Two forks, drawn together end to end, form the axle of a robot's rod joint. This one must let the joining screw in. All distances are from its rod pin, along the axle.

- Joining screw: M6 x 35, head 10 mm across, put in from the rod's side before the rod is fitted.
- The other fork butts at 70 mm. Its tang, 8.97 mm wide, reaches in to 66 mm; its pilot, 8.48 mm, to 59 mm, with an M6 thread 19 mm deep from there.
- Bush: bore 16 mm, from 19 to 31 mm, behind a 19 x 26 shim whose outer face is at 18.7 mm.
- Rod eye: radius 14 mm, 12 mm wide over its flanges, swing up to 47° each way.
- Rod pin: 7.97 mm, pressed in, 26 mm between head and circlip.
- Reversing load at the pin: up to 2.6 kN across the axle.
- Yearly need: 600.

The screw has to pass between the ears and down the middle of the journal, and that sets the strength. Its 10.5 mm counterbore leaves a wall of about 2.5 mm at the undercut, where 2.6 kN × 20.3 mm = 53 N m causes 180 MPa before the notch is counted. I therefore use heat-treated 42CrMo4, round the undercut to 1.6 mm and the gap's corners to 2 mm.

The head seats 41 mm deep. From there 18 mm of the screw crosses to the other fork's thread and 17 mm engages, nearly three diameters.

The 12.1 mm gap between the ears lets the head through and later gives the eye 0.1 mm of play. The journal is ground to 15.97 mm.

A 9 mm slot across the end takes the tang, with 0.5 mm left at its floor, so the two lands beside it close first. The 8.5 mm pilot seat is 9 mm deep, which leaves room beyond the pilot's end.

The model, in FreeCAD:

```python
"""Slotted fork. Takes the other fork's tang and pilot, and the screw that draws the two together."""

import math
import FreeCAD as App
import Part
from FreeCAD import Vector

ROD_SPACING = 140
LEAD = 0.5  # lead-in chamfer of seats and spigots
RUN = 0.03  # play of journals, ground to f7, in their lined bushes as pressed into H7 seats
PRESS = 0.02  # seats of dowels and pins are reamed this much under
CLEAR = {4: 4.5, 5: 5.5, 6: 6.6, 8: 9, 10: 11, 12: 13.5}
BOSS_L = 100
AXLE_BUSH = (16, 18, 12, 24)  # bore, outside, length, flange
EYE_BUSH = (8, 10, 5.5, 15)
BUSH_FLANGE_T = 1
SHIM_T = 0.3
SHIM_PLAY = 0.02
FORK_W, FORK_H, FORK_FLOOR, FORK_EDGE = 26, 22, -15, 0.8
FORK_BACK = BOSS_L / 2 + BUSH_FLANGE_T + SHIM_PLAY + SHIM_T - ROD_SPACING / 2
FORK_ROOT_R = 2  # in the corners of the gap
JOURNAL_D, JOURNAL_END, SHANK_D = AXLE_BUSH[0] - RUN, -33, 15.6
UNDERCUT_R, UNDERCUT_T = 1.6, 0.2  # at the journal's shoulder
AXLE_MID, TANG_W, TANG_L, TANG_ROOM, TANG_LEAD = -ROD_SPACING / 2, 9, 4, 0.5, 0.3
PILOT_D = 8.5
PILOT_SEAT = 9
FORK_CBORE_D = 10.5
FORK_SCREW_Y = -41
EYE_T = 10
EYE_PLAY = 0.05
FORK_GAP = EYE_T + 2 * (BUSH_FLANGE_T + EYE_PLAY)
ROD_PIN_D = EYE_BUSH[0] - RUN

X_AXIS, Y_AXIS = Vector(1, 0, 0), Vector(0, 1, 0)


def fork_side():
    x, r = -FORK_W / 2, FORK_H / 2
    nose = Part.Arc(Vector(x, 0, -r), Vector(x, r, 0), Vector(x, 0, r)).toShape()
    back = Part.makePolygon([
        Vector(x, 0, r), Vector(x, FORK_BACK, r), Vector(x, FORK_BACK, -r), Vector(x, 0, -r)
    ])
    return Part.Face(Part.Wire([nose] + back.Edges))


def fork_shank(*tip):
    """Half section of undercut, journal and shank; tip: its points from the shank's end to the axis."""
    journal, shank = JOURNAL_D / 2, SHANK_D / 2
    centre = journal - UNDERCUT_T + UNDERCUT_R
    root = (journal, FORK_BACK - UNDERCUT_R - math.sqrt(UNDERCUT_R**2 - (centre - journal) ** 2))
    undercut = Part.Arc(
        Vector(centre, FORK_BACK, 0),
        Vector(journal - UNDERCUT_T, FORK_BACK - UNDERCUT_R, 0),
        Vector(*root, 0),
    ).toShape()
    points = [root, (journal, JOURNAL_END), (shank, JOURNAL_END - 1), *tip, (0, FORK_BACK), (centre, FORK_BACK)]
    outline = Part.makePolygon([Vector(r, y, 0) for r, y in points])
    return Part.Face(Part.Wire([undercut] + outline.Edges))


def fork_blank(*tip):
    """What both forks of an axle share. The pin lies along x, the shank points to -y."""
    body = fork_side().extrude(Vector(FORK_W, 0, 0))
    rims = [e for e in body.Edges if abs(abs(e.CenterOfMass.x) - FORK_W / 2) < 1e-4]
    body = body.makeChamfer(FORK_EDGE, rims)
    shank = fork_shank(*tip).revolve(Vector(0, 0, 0), Y_AXIS, 360)
    fork = body.fuse(shank).removeSplitter()

    gap = Part.makeBox(FORK_GAP, FORK_W + FORK_H, 2 * FORK_H, Vector(-FORK_GAP / 2, FORK_FLOOR, -FORK_H))
    corners = [
        e for e in gap.Edges
        if abs(e.CenterOfMass.y - FORK_FLOOR) < 1e-4 and abs(e.CenterOfMass.z) < 1e-4
    ]
    fork = fork.cut(gap.makeFillet(FORK_ROOT_R, corners))

    r, end = (ROD_PIN_D - PRESS) / 2, FORK_W / 2
    half = Part.makePolygon([
        Vector(-end, 0, 0),
        Vector(-end, r + LEAD, 0),
        Vector(-end + LEAD, r, 0),
        Vector(end - LEAD, r, 0),
        Vector(end, r + LEAD, 0),
        Vector(end, 0, 0),
        Vector(-end, 0, 0),
    ])
    return fork.cut(Part.Face(half).revolve(Vector(0, 0, 0), X_AXIS, 360))


SLOT_FLOOR = AXLE_MID + TANG_L + TANG_ROOM

shank, slot = SHANK_D / 2, TANG_W / 2
blank = fork_blank((shank, AXLE_MID + TANG_LEAD), (shank - TANG_LEAD, AXLE_MID), (0, AXLE_MID))
flank = [(AXLE_MID, slot + TANG_LEAD), (AXLE_MID + TANG_LEAD, slot), (SLOT_FLOOR, slot)]
outline = flank + [(y, -z) for y, z in flank[::-1]]
profile = Part.makePolygon([Vector(-SHANK_D, y, z) for y, z in outline + outline[:1]])
fork = blank.cut(Part.Face(profile).extrude(Vector(2 * SHANK_D, 0, 0)))

fork = fork.cut(Part.makeCylinder(PILOT_D / 2, PILOT_SEAT, Vector(0, SLOT_FLOOR, 0), Y_AXIS))
fork = fork.cut(Part.makeCylinder(CLEAR[6] / 2, -AXLE_MID, Vector(0, AXLE_MID, 0), Y_AXIS))
fork = fork.cut(Part.makeCylinder(FORK_CBORE_D / 2, -FORK_SCREW_Y, Vector(0, FORK_SCREW_Y, 0), Y_AXIS))

result = fork.removeSplitter()
Part.show(result)
```
